A palletizing wrist hangs on its forearm by this shaft. From the middle outward, each half passes through a spacer sleeve of 25.2 mm bore up to 26 mm, a bearing inner ring of 25 mm bore from 26 to 41 mm, and a cap with a 25 mm seat from 41 to 68 mm, where the seat's floor lies. The wrist grips the caps from 53 mm outward. An M8 screw through each cap must pull cap, rings and sleeve together along the shaft. A bearing can load it with about 5.5 kN across the axis. The joint is sealed, swings through 86° and never turns fully. We need 60 a year.

The clamping decides the length. The cap floors are 136 mm apart, so the shaft is 135 mm: the screws then press the caps on the bearing rings and never bottom on the shaft's ends.

For strength I take the load at the bearing's middle, 33.5 mm out, and the support at 53 mm. That gives 5,500 N × 19.5 mm = 107 N m, and about 70 MPa in a solid 25 mm section, which is low for C45.

It is turned to 24.98 mm over its whole length, so rings, sleeve and caps slide on from either end and no shoulder has to be placed. Chamfers of 1 mm lead them on. Each end has an M8 thread, 18 mm deep.

The part in OpenSCAD (millimetres):

```openscad
// Wrist shaft.

$fn = 96;

PITCH = 1.25;  // M8, ISO 261 coarse
SHAFT_D = 25;
SHAFT_L = 135;  // 1 shorter than the room between the caps, so its screws clamp the inner rings
END_TAP = 18;
TAP_D = 8;
CHAMFER = 1;
eps = 0.01;

SHAFT_R = (SHAFT_D - 0.02) / 2;

function core_depth(depth) = depth + 3 * PITCH;

// A hole down from z = 0.
module drill(d, depth) {
    translate([0, 0, -depth])
        cylinder(d = d, h = depth + eps);
}

// Blind tapped hole.
module tap(d, depth) {
    drill(d, depth);
    drill(d - PITCH, core_depth(depth));
}

difference() {
    rotate_extrude()
        polygon([
            [0, -SHAFT_L / 2],
            [SHAFT_R - CHAMFER, -SHAFT_L / 2],
            [SHAFT_R, -SHAFT_L / 2 + CHAMFER],
            [SHAFT_R, SHAFT_L / 2 - CHAMFER],
            [SHAFT_R - CHAMFER, SHAFT_L / 2],
            [0, SHAFT_L / 2]
        ]);

    for (end = [0, 1])
        mirror([0, 0, end])
            translate([0, 0, SHAFT_L / 2])
                tap(TAP_D, END_TAP);
}
```
